- Carries about 4 kg of controls and valves in the base of a bench machine. It is populated outside, then lowered in.
- Datum: machine centreline (x) and front edge of the base's top (y), in mm. The opening spans x ±278, y 20 to 545.
- Rests on six posts with M4 threads, 8.5 above the floor: x 0, ±248; y 122, 478.
- Equipment held by M4 screws from above:
  - rail: x -220, 80; y 180
  - valves: x -225, -155; y 285
  - ejector: x -95, -65; y 333
  - power supply: x -231.5, 1.5; y 405
  - ducts: x -84, 216; y 85, 288
  - drivers: x 30, 85, 140, 195; y 334, 446
- Under the supply, four screw heads, 7.6 across and 2.2 high, stand proud: x -190, -40; y 380, 430.
- Circuit board, M3: x 125, 225; y 175, 245; 5 mm free beneath.
- Dry indoor air; 120 a year.

Everything must go in as one unit, so this is a single flat sheet, 520 x 440 mm. It passes the opening with 18 mm to spare on each side.

I choose 1.9 mm galvanised steel, laser cut. It needs no paint in dry air, and one cutting program makes all 34 holes.

An M4 thread cut in 1.9 mm would have fewer than three turns. The 20 equipment holes are therefore 5.4 mm, for pressed-in nuts. These stand 2 mm below the sheet, within the 8.5 mm over the floor. No one has to hold a nut underneath.

Four 4.2 mm holes take pressed standoffs, which lift the circuit board clear. The six post holes are 4.5 mm, plain clearance for M4. Under the supply, four 9 mm holes swallow the 7.6 mm screw heads, so the supply's mount lies flat.

The part in CadQuery (millimetres):

```python
"""Equipment plate."""

import cadquery as cq

TRAY_L = 520
TRAY_W = 440
TRAY_T = 1.9
TRAY_Y = 270
TRAY_SCREWS = [(x, y) for x in (-248, 0, 248) for y in (122, 478)]
DIN_AT = (-70, 180)
DIN_PITCH = 300
SUPPLY_AT = (-115, 405)
SUPPLY_PITCH = (150, 50)
CARRIER_PITCH = 233
HEAD_WAY = 9
DRIVER_X, DRIVER_Y, DRIVER_PITCH = {"spindle": 30, "x": 85, "z": 140, "tail": 195}, 390, 112
VALVES_AT = (-190, 285)
MANIFOLD_PITCH = 70
EJECTOR_AT, EJECTOR_PITCH = (-80, 333), 30
DUCT_X = 66
DUCT_Y = {"front": 85, "rear": 288}
DUCT_PITCH = 300
BOARD_AT = (175, 210)
BOARD_HOLES = [(x, y) for x in (-50, 50) for y in (-35, 35)]
CLEARANCE = {3: 3.4, 4: 4.5, 5: 5.5, 6: 6.6}
CLINCH = {4: (5.4, 7.9, 2), 5: (6.4, 8.7, 2), 6: (8.7, 11, 4)}
STANDOFF = {3: 4.2, 4: 7.1}


def grid(at, pitch):
    return [(at[0] + x * pitch[0] / 2, at[1] + y * pitch[1] / 2) for x in (-1, 1) for y in (-1, 1)]


def pair(at, dx=0, dy=0):
    return [(at[0] + k * dx / 2, at[1] + k * dy / 2) for k in (-1, 1)]


def shifted(spots, dx=0, dy=0):
    return [(x + dx, y + dy) for x, y in spots]


SUPPLY_SCREWS, CARRIER_SCREWS = grid(SUPPLY_AT, SUPPLY_PITCH), pair(SUPPLY_AT, dx=CARRIER_PITCH)
DUCT_SCREWS = [spot for y in DUCT_Y.values() for spot in pair((DUCT_X, y), dx=DUCT_PITCH)]
TRAY_NUTS = [*pair(DIN_AT, dx=DIN_PITCH), *pair(VALVES_AT, dx=MANIFOLD_PITCH), *pair(EJECTOR_AT, dx=EJECTOR_PITCH), *CARRIER_SCREWS, *DUCT_SCREWS,
             *[spot for x in DRIVER_X.values() for spot in pair((x, DRIVER_Y), dy=DRIVER_PITCH)]]


def make_equipment_plate():
    return (
        cq.Workplane("XY")
        .box(TRAY_L, TRAY_W, TRAY_T)
        .translate((0, TRAY_Y, -TRAY_T / 2))
        .edges("|Z").fillet(6)
        .faces(">Z").workplane(origin=(0, 0, 0))
        .pushPoints(TRAY_SCREWS).hole(CLEARANCE[4])
        .pushPoints(SUPPLY_SCREWS).hole(HEAD_WAY)
        .pushPoints(TRAY_NUTS).hole(CLINCH[4][0])
        .pushPoints(shifted(BOARD_HOLES, *BOARD_AT)).hole(STANDOFF[3])
    )


result = make_equipment_plate()
```
